A motor-driven carrier rises under the front edge of an instrument's hood, and a finger could be caught between them. The hood's edge is only the rim of a 3 mm ABS V0 wall. Give it a safe face.

Datum: the wall's inner lower edge, on the carrier's centreline, which lies 2.5 mm to the right of the opening's middle; x is to the right. The wall leans back 5.4 degrees. The opening runs from x -93 to 88. At x 0 the edge has an arch, 40 mm wide and 3.2 high, through which a latch pin with an 8 mm head rises, its middle 3.8 mm in front of the datum. Behind the wall two more things rise with it: the lock's hook, at x -11 to 8 and up to 4.6 mm behind the datum, and a sensor, at x 2 to 10 and from 5.6 to 25.6 mm behind it. They end 0.2 and 0.8 mm above the datum. Keep all three free.

Elsewhere the carrier's top is flat and level and stops 4.3 mm below the datum. It can push with 69 N. Take a finger as 12 mm wide; the pressure may not exceed 50 N/cm2. Behind the wall there is room 25 mm deep and 18 mm high, and 5 mm past each end of the opening.

Nothing may show on the hood's outside. 500 a year.

At 69 N and 50 N/cm2 the finger needs 1.38 cm2 of bearing, so with 12 mm of width the face must be at least 11.5 mm deep. I make the bar 18 mm deep. A 1 mm chamfer around its rear face leaves 17 mm level: 69 N on 12 x 17 mm is 34 N/cm2.

That holds on the carrier's flat top only. In an arch of the hood's present size, with nothing over the three, a finger can bear on the sensor alone, of which 8 x 11.5 mm lie under the level face: 75 N/cm2. On the hook alone, of which a finger meets at most 0.45 cm2 there, it is over 150 N/cm2. The pin's head stands in front of the bar; only its rear 2.6 mm, 0.14 cm2, come under the wall's slanted edge, which makes about 490 N/cm2. All three miss the limit.

A weaker push is no cure: the pin would allow 7 N, and a drive held to that would no longer lift the carrier surely once its grease has aged. So I ask the carrier's designer for a plastic cap over all three, 80 mm wide, 34 mm deep and 9.1 mm high. Its top has the arch's own curve and runs down to the carrier's top on both sides. It is open only where the hook swings in and where the sensor's lead leaves. I ask the hood's designer to cut the hood's arch to 80 mm width and 9.1 mm height, and the bar has the same arch. The pin passes the hood's present arch, so it ends less than 4.3 + 3.2 = 7.5 mm above the carrier's top, which leaves at least 1.6 mm for the cap's roof and its play.

The cap stops 4.3 mm below the arch, just as the carrier's top does below the rest of the bar. A finger then has 12 x 17 mm to bear on there too: 34 N/cm2 in the middle. At its feet the arch is steepest, 26 degrees, and the faces press with 69 / cos 26 = 77 N: 38 N/cm2. The bar is safe only together with the cap and the hood's larger arch.

The bar is milled from ABS V0, the same plastic as the hood, so it can be cemented on and no screw shows outside. Its front leans back with the wall, which gives an even glue line, while its underside is level, parallel to the carrier's top. That keeps the load off a single edge.

It is 15 mm high for glue area and runs 4 mm past each side of the opening, where it also bonds to the wall beside it. The arch is cut through the full depth at 80 mm width and 9.1 mm height, so the cap passes freely, with the latch pin, the hook and the sensor under it. Above the arch 5.9 mm of the bar remain. Even if the glue there held nothing, 69 N in the middle of the 80 mm would bend it with only 15 N/mm2, and ABS bears about 40.

The part in build123d (millimetres):

```python
"""Hood lip. Cemented behind the hood's edge and flush with it, so that the rising carrier meets a finger with a broad, level face. y is up, z to the front."""

import math
from build123d import *

HEIGHT = 210
DECK_Z = 105
HOOD_FOOT_Y = 336
HOOD_FRONT_Y = 346
BAY_LEFT = 262
BAY_RIGHT = 443
ARCH_W = 80  # clears the cap over the carrier's latch pin, hook and sensor; the hood's arch must be cut to the same
ARCH_H = 10  # comes to 9.1 in the leaning wall
MOUTH_TILT = 45  # the opening is routed at this slant
HOOD_LIP, HOOD_LIP_PAST, HOOD_LIP_EDGE = (18, 15), 4, 1  # deep and high; past the opening's sides; its chamfer
BAY_X = 355
HOOD_LEAN, MOUTH_RUN = (HOOD_FRONT_Y - HOOD_FOOT_Y) / (HEIGHT - DECK_Z), math.tan(math.radians(MOUTH_TILT))  # run in depth, for 1 in height


def prism(sketch, axis, span, mode=Mode.ADD):
    """A sketch drawn out along an axis; its own axes are the other two, in the order x, y, z."""
    plane, way = {"x": (Plane.YZ.offset(span[0]), (1, 0, 0)), "y": (Plane.XZ.offset(-span[0]), (0, 1, 0)), "z": (Plane.XY.offset(span[0]), (0, 0, 1))}[axis]
    extrude(plane * sketch, amount=span[1] - span[0], dir=way, mode=mode)


def outline(points, inset=0):
    with BuildSketch() as sketch:
        Polygon(*points, align=None)
        if inset:
            offset(amount=-inset, kind=Kind.INTERSECTION)
    return sketch.sketch


deep, high = HOOD_LIP
with BuildPart() as lip:
    prism(outline([(0, 0), (0, -deep), (high, -deep), (high, -high * HOOD_LEAN)]), "x", (BAY_LEFT - BAY_X - HOOD_LIP_PAST, BAY_RIGHT - BAY_X + HOOD_LIP_PAST))
    with BuildSketch():  # the arch runs on through it
        with BuildLine():
            ThreePointArc((-ARCH_W / 2, 0), (0, ARCH_H * MOUTH_RUN / (MOUTH_RUN + HOOD_LEAN)), (ARCH_W / 2, 0))
            Line((ARCH_W / 2, 0), (-ARCH_W / 2, 0))
        make_face()
    extrude(amount=deep, dir=(0, 0, -1), mode=Mode.SUBTRACT)
    chamfer(lip.faces().sort_by(Axis.Z)[0].edges(), HOOD_LIP_EDGE)

result = lip.part
```
